- Closes a micro servo's gear room, guides its output shaft and mounts it on a panel. 2,000,000 a year.
- Datum: body centre, mounting face z = 0, x along the body. The case below is 22.5 x 12, with locating lips inside the cover.
- Panel: two 2 mm screws at x = ±14; length limit 36.
- Output axis x = 5.3: 10.0 wheel at z = 0.75 to 1.65; 9.62 wheel at z = 4.45 to 8.05; 5.6 thrust collar up to z = 9.1; 4.8 shaft above. The horn starts at z = 10.6.
- A lug on the upper wheel, 30 degrees wide, 4.7 radius, up to z = 9.1, must stop at ±95 degrees from +x under 0.177 N m.
- Pin axis x = -0.7: 9.76 wheel up to z = 4.25, 3.8 pinion up to z = 8.1, 1.2 pin up to z = 9.4 that needs support against about 30 N.
- Shaft tip, z = 13.2: 12 N sideways.
- Four 1.2 thread-forming screws at (±9.75, ±4.5) reach z = 4.3.
- Dusty air.

The tall wheel stands only at one end, so the box stops at z = 6.5 and an 11.7 tower rises over the output, with a 5 mm lobe over the pin. ABS, injection moulded, gives this shape and its bearings in one shot.

One core forms both the 4.88 output bore and the pin's 1.21 seat, so their centre distance holds. The seat is 1.3 deep and carries the pin's upper end. The walls are thinned round the wheels: the room is 10.3 for the lowest and 10 in the tower.

The stops hang 1.0 from the tower's roof and are 25 degrees wide. Their near edges lie at 110 degrees, so half the lug's width brings contact at 95. Placed there, they draw straight off the core.

The tabs are 2.5 thick with 2.1 holes, 32.2 over both ends, and cored from below to avoid thick lumps. Corner posts have 1.0 pilot holes, 5.1 deep, which leave room beyond the screw tips.

The part in FreeCAD (millimetres):

```python
"""Top cover. Here z = 0 is the bottom of the servo's case, so the brief's mounting face lies at z = 16.5; x and y are the brief's."""

import math
import FreeCAD as App
import Part
from FreeCAD import Vector

LENGTH, WIDTH, HEIGHT = 22.5, 12, 23
EDGE_R = 0.5
TAB_Z, TAB_T, TAB_SPAN, TAB_EDGE_R = 16.5, 2.5, 32.2, 0.45
TAB_HOLE_D, TAB_HOLE_PITCH = 2.1, 28  # 9 g servo mount: clear for two 2 mm screws, 28 apart
TOWER_D, TOWER_TOP, LOBE_D = 11.7, 26.8, 5
FOOT_R = 0.45  # blend at the foot of tower and lobe
COLLAR_D, COLLAR_H = 6.1, 0.2
DRAFT = 0.5  # the walls lean in from the lower seam
DECK_Z = TAB_Z
WALL = 1.1
TOWER_ROOF = 1.05
INSIDE_R, ROOT_R = 0.3, 0.25  # inside corners, and where walls meet floor, deck and roof
FIT = 0.1
PUSH_FIT = 0.01
FINE_LEAD_IN = 0.1
TAB_POCKET_DEPTH = 1.3  # the tabs are cored from below
MARK_H, TAB_MARK_D, ROOF_MARK_D, ROOF_MARK_X, ROOF_MARK_Y = 0.05, 1.8, 2.5, -7.2, 2.2  # ejector marks in the tabs' pockets and under the roof
GEAR_ROOM_D, SECOND_ROOM_D, TOWER_ROOM_D, LOBE_ROOM_D = 10.1, 10.3, 10, 4  # the walls are thinned round the wheels
WELL_DEPTH = 0.3
SOCKET_DEPTH, LOBE_ROOT_R = 1.3, 0.4  # the gear pin's seat in the lobe, and the blend under it
SCREW_X, SCREW_Y = 9.75, 4.5
PILOT_D, PILOT_DEPTH = 1, 5.1
TOP_POST_R = 1.5
CENTRES = [5.5, 6, 6, 6]
WHEEL_FACES = [0.7, 0.9, 2.4, 3.6]
PAD_H = 0.15
WHEEL_GAP = 0.2
END_FLOAT = 0.15
PIN_D = 1.2
OUTPUT_X = 5.3
SHAFT_D = 4.8
JOURNAL_PLAY = 0.08  # across, with room for the nylon to swell
THRUST_D = 5.6
LUG_ANGLE = 30
STOP_ANGLE = 25
TRAVEL, OVERTRAVEL = 90, 5  # commanded each way, and on to the stops
SLOPE = math.tan(math.radians(DRAFT))
PIN_X = OUTPUT_X - CENTRES[3]
CEILING, TOWER_CEILING = HEIGHT - WALL, TOWER_TOP - TOWER_ROOF
WELL_Z = DECK_Z - WELL_DEPTH
WHEEL_Z = [WELL_Z + PAD_H + k * WHEEL_GAP + sum(WHEEL_FACES[:k]) for k in range(4)]
SOCKET_Z = WHEEL_Z[3] + WHEEL_FACES[3] + WHEEL_GAP
SCREWS = [(sx * SCREW_X, sy * SCREW_Y) for sx in (1, -1) for sy in (1, -1)]
TAB_HOLES = [(side * TAB_HOLE_PITCH / 2, 0) for side in (1, -1)]
X, Z = Vector(1, 0, 0), Vector(0, 0, 1)


def wedge(size, height):
    """A drafted block with sharp edges that stands on z = 0."""
    x, y = size[0] / 2, size[1] / 2
    x2, y2 = x - height * SLOPE, y - height * SLOPE
    return Part.makeWedge(-x, 0, -y, -y2, -x2, x, height, y, y2, x2).rotated(Vector(), X, 90)


def block(size, height, corner_r, end_r=0):
    """A drafted block that stands on z = 0, rounded at its corners and round its far end."""
    drafted = wedge(size, height)
    drafted = drafted.makeFillet(corner_r, [e for e in drafted.Edges if abs(e.CenterOfMass.z - height / 2) < height / 4])
    if end_r:
        drafted = drafted.makeFillet(end_r, [e for e in drafted.Edges if e.CenterOfMass.z > 3 * height / 4])
    return drafted


def cone(x, z, d, height, seam):
    """A drafted round that stands at (x, 0, z), with its seam at this angle."""
    base = Vector(x, 0, z)
    return Part.makeCone(d / 2, d / 2 - height * SLOPE, height, base).rotated(base, Z, seam)


def bore(d, depth, lead_in, draft=0):
    """The room of a hole from z = 0 upward, with a chamfer at its mouth."""
    far_r = d / 2 - depth * math.tan(math.radians(draft))
    points = [(0, 0), (d / 2 + lead_in, 0), (d / 2, lead_in), (far_r, depth), (0, depth), (0, 0)]
    profile = Part.Face(Part.makePolygon([Vector(r, 0, z) for r, z in points]))
    return profile.revolve(Vector(), Z, 360)


def polar(r, degrees):
    return r * math.cos(math.radians(degrees)), r * math.sin(math.radians(degrees))


def sector(inner_r, outer_r, start, end):
    """A piece of a ring between two angles."""
    inner, outer = [[Vector(*polar(r, angle)) for angle in (start, (start + end) / 2, end)] for r in (inner_r, outer_r)]
    return Part.Face(Part.Wire([
        Part.Arc(*inner).toShape(),
        Part.makeLine(inner[2], outer[2]),
        Part.Arc(*reversed(outer)).toShape(),
        Part.makeLine(outer[0], inner[0]),
    ]))


def rounded_rectangle(length, width, r, z):
    """The outline of a rectangle with round corners at height z."""
    arcs = []
    for k, (sx, sy) in enumerate([(1, 1), (-1, 1), (-1, -1), (1, -1)]):
        centre = Vector(sx * (length / 2 - r), sy * (width / 2 - r), z)
        arcs.append([centre + Vector(*polar(r, 90 * k + turn)) for turn in (0, 45, 90)])
    edges = []
    for arc, following in zip(arcs, arcs[1:] + arcs[:1]):
        edges += [Part.Arc(*arc).toShape(), Part.makeLine(arc[2], following[0])]
    return Part.Wire(edges)


# Gear box
cover = wedge((LENGTH, WIDTH), HEIGHT - DECK_Z).translated(Vector(0, 0, DECK_Z))
cover = cover.makeFillet(EDGE_R, [e for e in cover.Edges if e.CenterOfMass.z > DECK_Z + EDGE_R])

# Tower over the output gear, lobe over the gear pin
rise = TOWER_TOP - CEILING
tower = cone(OUTPUT_X, CEILING, TOWER_D, rise, 180).fuse(cone(PIN_X, CEILING, LOBE_D, rise, 0)).removeSplitter()
tower = tower.makeFillet(EDGE_R, [e for e in tower.Edges if CEILING + EDGE_R < e.CenterOfMass.z < TOWER_TOP - EDGE_R])
tower = tower.makeFillet(EDGE_R, [e for e in tower.Edges if e.CenterOfMass.z > TOWER_TOP - 0.01])
cover = cover.fuse(tower)
# The foot runs over the roof and its rounded edges; the case's own corners lie farther out
foot = [
    e for e in cover.Edges
    if not e.Degenerated
    and HEIGHT - EDGE_R < e.CenterOfMass.z < HEIGHT + 0.01
    and math.hypot(e.CenterOfMass.x, e.CenterOfMass.y) < LENGTH / 2
    and not isinstance(e.Curve, (Part.Line, Part.LineSegment))
]
cover = cover.makeFillet(FOOT_R, foot)

# Collar round the shaft
crest = Vector(COLLAR_D / 2 - math.sqrt(COLLAR_H * (2 * EDGE_R - COLLAR_H)), 0, COLLAR_H)
rim = Vector(COLLAR_D / 2, 0, 0)
half_turn = math.acos(1 - COLLAR_H / EDGE_R) / 2
middle = rim + Vector(-EDGE_R * math.sin(half_turn), 0, EDGE_R * (1 - math.cos(half_turn)))
collar = Part.Face(Part.Wire([
    Part.makeLine(crest, Vector(0, 0, COLLAR_H)),
    Part.makeLine(Vector(0, 0, COLLAR_H), Vector(0, 0, 0)),
    Part.makeLine(Vector(0, 0, 0), rim),
    Part.Arc(rim, middle, crest).toShape(),
])).revolve(Vector(), Z, 360)
cover = cover.fuse(collar.translated(Vector(OUTPUT_X, 0, TOWER_TOP)))

# Mounting tabs, cored from below on each side of their holes
tabs = wedge((TAB_SPAN, WIDTH), TAB_T)
tabs = tabs.makeFillet(TAB_EDGE_R, tabs.Edges).translated(Vector(0, 0, TAB_Z))
cover = cover.fuse(tabs).removeSplitter()
for x, y in TAB_HOLES:
    cover = cover.cut(bore(TAB_HOLE_D, TAB_T, FINE_LEAD_IN).translated(Vector(x, y, TAB_Z)))
pocket = ((TAB_SPAN - LENGTH) / 2 - WALL, (WIDTH - TAB_HOLE_D) / 2 - 2 * WALL)
pockets = [(sx * (LENGTH + pocket[0]) / 2, sy * (WIDTH - 2 * WALL - pocket[1]) / 2) for sx in (1, -1) for sy in (1, -1)]
inset = TAB_POCKET_DEPTH * math.tan(math.radians(2 * DRAFT))
core = Part.makeLoft([
    rounded_rectangle(pocket[0], pocket[1], EDGE_R, 0),
    rounded_rectangle(pocket[0] - 2 * inset, pocket[1] - 2 * inset, EDGE_R - inset, TAB_POCKET_DEPTH),
], True, True)
for x, y in pockets:
    cover = cover.cut(core.translated(Vector(x, y, TAB_Z)))

# Room for the gears, less a post in the corner at each screw
depth = CEILING - DECK_Z
room = block((LENGTH - 2 * WALL, WIDTH - 2 * WALL), depth, INSIDE_R, ROOT_R).translated(Vector(0, 0, DECK_Z))
reach = TOP_POST_R + depth * SLOPE
post = block((4 * reach, 4 * reach), depth, TOP_POST_R).rotated(Vector(), X, 180)
for x, y in SCREWS:
    room = room.cut(post.translated(Vector(x + math.copysign(reach, x), y + math.copysign(reach, y), CEILING)))
cover = cover.cut(room)
for x, d, top, seam in (
    (PIN_X, GEAR_ROOM_D, CEILING, 0),
    (OUTPUT_X, SECOND_ROOM_D, WHEEL_Z[2] + END_FLOAT, 180),
    (OUTPUT_X, TOWER_ROOM_D, TOWER_CEILING, 180),
):
    cover = cover.cut(cone(x, DECK_Z, d, top - DECK_Z, seam))
lobe_room = cone(PIN_X, CEILING, LOBE_ROOM_D, SOCKET_Z - CEILING, 0)
lobe_room = lobe_room.makeFillet(LOBE_ROOT_R, [e for e in lobe_room.Edges if e.CenterOfMass.z > SOCKET_Z - 0.01])
cover = cover.cut(lobe_room).removeSplitter()

# Ejector marks
for x, y in pockets:
    cover = cover.fuse(Part.makeCylinder(TAB_MARK_D / 2, MARK_H, Vector(x, y, TAB_Z + TAB_POCKET_DEPTH - MARK_H)))
for side in (1, -1):
    cover = cover.fuse(Part.makeCylinder(ROOF_MARK_D / 2, MARK_H, Vector(ROOF_MARK_X, side * ROOF_MARK_Y, CEILING - MARK_H)))

# Seat of the gear pin
socket = Vector(PIN_X, 0, SOCKET_Z)
seat = Part.makeCylinder(LOBE_ROOM_D / 2 + FINE_LEAD_IN, TOWER_CEILING - SOCKET_Z, socket).rotated(socket, Z, 180)
cover = cover.fuse(seat).removeSplitter()
cover = cover.cut(bore(PIN_D + PUSH_FIT, SOCKET_DEPTH, 1.5 * FINE_LEAD_IN).translated(socket))

# End stops for the lug
first = TRAVEL + OVERTRAVEL + LUG_ANGLE / 2
for start in (first, -first - STOP_ANGLE):
    stop = sector(THRUST_D / 2 + FIT, (TOWER_D - WALL) / 2, start, start + STOP_ANGLE)
    stop = stop.extrude(Vector(0, 0, TOWER_CEILING - SOCKET_Z))
    cover = cover.fuse(stop.translated(Vector(OUTPUT_X, 0, SOCKET_Z)))

# Output bearing and the screws' pilot holes
bearing = bore(SHAFT_D + JOURNAL_PLAY, TOWER_ROOF + COLLAR_H, FINE_LEAD_IN)
cover = cover.cut(bearing.translated(Vector(OUTPUT_X, 0, TOWER_CEILING)))
for x, y in SCREWS:
    cover = cover.cut(bore(PILOT_D, PILOT_DEPTH, 2 * FINE_LEAD_IN, DRAFT).translated(Vector(x, y, DECK_Z)))

result = cover.removeSplitter()
Part.show(result)
```
